- Joins a shaker's tray to a crank post through two ball bearings. It stays on the post when the tray comes off. Quantity: 9,000 a year, three per machine.
- Heights in mm from the lower bearing's underside.
- Bearings 688 (8 x 16 x 5) at 0 to 5 and 9 to 14. Their inner rings are fixed to the post. Between them a spacer turns with it, 10.5 mm across, with a 15.6 mm rim from 6.6 to 7.4.
- The crank's head turns below, at -1.
- On the post's end, a 10 mm washer and a screw head turn between 14 and 17.8.
- The tray rests on this part at 19.
- A mount under the tray has a 20 mm bore from 8 to 19. Its M4 set screw presses inward at 15.5 with 2 N m, and must also stop the tray lifting.
- The tray's pull turns at 300 rpm as seen from this part. Allow 1.6 N m of bending, or 1.6 / 0.009 = 178 N on each bearing.
- Wiped with soap or 70% ethanol, -10 to 40 °C.

Seen from the cup, the load runs round the outer rings, so a loose ring would creep. The rings are pressed into a 15.99 mm bore with an M7 fit. The cup is turned from 303 stainless, as it is exposed to wiping, and its bearing seat and grooves are cut in one chucking.

- **Outside.** It measures 19.95 mm and slips into the mount with 0.05 mm of play.
- **Neck.** The set screw presses with about 2 / (0.2 x 0.004) = 2,500 N. Above the bearings the bore narrows to 11 mm, which leaves 4 mm of metal behind the middle of the screw and still clears the turning washer.
- **Set-screw groove.** It is 4.15 mm wide and 0.475 mm deep. The screw's point lies in it, so the tray can't lift.
- **Shoulder.** A 13 mm relief makes it bear on the upper outer ring only.
- **Circlip groove.** A clip under the upper bearing keeps the cup from lifting off, so the press fit doesn't have to. Its lugs point outward, to clear the turning spacer.

CAD program (CadQuery, mm):

```python
"""Bearing cup."""

import cadquery as cq

CLIP_T = 1
POST_BEARING_W, CUP_SPAN = 5, 14  # 688; over both bearings of a cup, which take the tray's bending as a couple
CUP_D, CUP_H, CUP_BORE, CUP_NECK, CUP_GROOVE_D, CUP_GROOVE_W, CUP_CHAMFER = 19.95, 19, 15.99, 11, 19, 4.15, 0.5
CUP_RELIEF_D, CUP_RELIEF_H = 13, 0.5  # the thick neck that takes the set screw bears on the outer ring only
CUP_CLIP_D = 16.8
CUP_CLIP_W = 1.1
CUP_CLIP_Z = CUP_SPAN - POST_BEARING_W - CLIP_T / 2
SET_DROP = 3.5


def ring(outer, bore, height):
    return cq.Workplane("XY").circle(outer / 2).circle(bore / 2).extrude(height)


r, bore, neck = CUP_D / 2, CUP_BORE / 2, CUP_NECK / 2
cup = (
    cq.Workplane("XZ")
    .polyline([(bore + 0.3, 0), (r, 0), (r, CUP_H - CUP_CHAMFER), (r - CUP_CHAMFER, CUP_H), (neck, CUP_H), (neck, CUP_SPAN), (bore, CUP_SPAN), (bore, 0.3)])
    .close()
    .revolve(360, (0, 0, 0), (0, 1, 0))
)
# the set screw's point lies in this groove, so the tray can't lift
cup = cup.cut(ring(CUP_D + 1, CUP_GROOVE_D, CUP_GROOVE_W).translate((0, 0, CUP_H - SET_DROP - CUP_GROOVE_W / 2)))
cup = cup.cut(cq.Workplane("XY", origin=(0, 0, CUP_SPAN)).circle(CUP_RELIEF_D / 2).extrude(CUP_RELIEF_H))
# a circlip in this groove keeps the cup from lifting off its bearings
cup = cup.cut(cq.Workplane("XY", origin=(0, 0, CUP_CLIP_Z)).circle(CUP_CLIP_D / 2).extrude(CUP_CLIP_W / 2, both=True))

result = cup
```
